Two stays hold the upper nose cover of a small indoor vehicle at its distance from the front bulkhead, so 400 are needed a year. From the bulkhead's front face, the inner face of the 1.5 mm cover is 173.5 mm ahead and parallel, and both sheets have a 6.6 mm hole for M6 on the stay's axis; at least 12 mm round that axis is free. Someone who pushes a dead vehicle by its nose puts about 75 N on each stay, and the cover comes off for service while the stay remains.

With 75 N along its axis the stay hardly works. A 12.7 mm aluminium bar of this length is too stocky for Euler's formula, and by Johnson's it would buckle only at around 24 kN, so the thread decides the diameter: M6 leaves 3.3 mm of wall round it.

I turn it from 6061-T6 bar, faced to 173.5 mm, because its length sets where the cover stands. Each end has its own M6 thread, 15 mm deep. The cover's screw can then come out while the other one keeps the stay on the bulkhead. Both ends are alike, so it cannot be fitted the wrong way round, and a 0.5 mm chamfer takes off the sharp edge.

The model, in build123d:

```python
"""Nose stay."""

from build123d import *

COVER_T = 1.52
PITCH = {3: 0.5, 4: 0.7, 5: 0.8, 6: 1, 8: 1.25, 12: 1}  # M12 is the fine thread
X, Y, Z = Vector(1, 0, 0), Vector(0, 1, 0), Vector(0, 0, 1)
BASE, HANG = (Align.CENTER, Align.CENTER, Align.MIN), (Align.CENTER, Align.CENTER, Align.MAX)
HALF_L = 365
LINING_Y = HALF_L - COVER_T
STAY_D = 12.7
STAY_THREAD = 15
BAY_Y = 190


def on(at, along=Z, across=None):
    """A place whose z points along."""
    along = Vector(along)
    return Location(Plane(at, x_dir=across or (Y if abs(along.X) > 0.9 else X), z_dir=along))


def tapped(d, depth, points, along=Z):
    """Blind tapped holes in a face that looks along: the thread, and the tap drill three pitches deeper."""
    core, deep = round(d - PITCH[d] + 0.01, 1), depth + 3 * PITCH[d]
    with Locations(*[on(p, along) for p in points]):
        Cylinder(d / 2, depth, align=HANG, mode=Mode.SUBTRACT)
        Cylinder(core / 2, deep, align=HANG, mode=Mode.SUBTRACT)
        with Locations((0, 0, -deep)):
            Cone(0, core / 2, core * 0.18, align=HANG, mode=Mode.SUBTRACT)


length = LINING_Y - BAY_Y
with BuildPart() as stay:
    Cylinder(STAY_D / 2, length, align=BASE)
    chamfer(stay.edges().filter_by(GeomType.CIRCLE), 0.5)
    tapped(6, STAY_THREAD, [(0, 0, length)])
    tapped(6, STAY_THREAD, [(0, 0, 0)], -Z)

result = stay.part
```
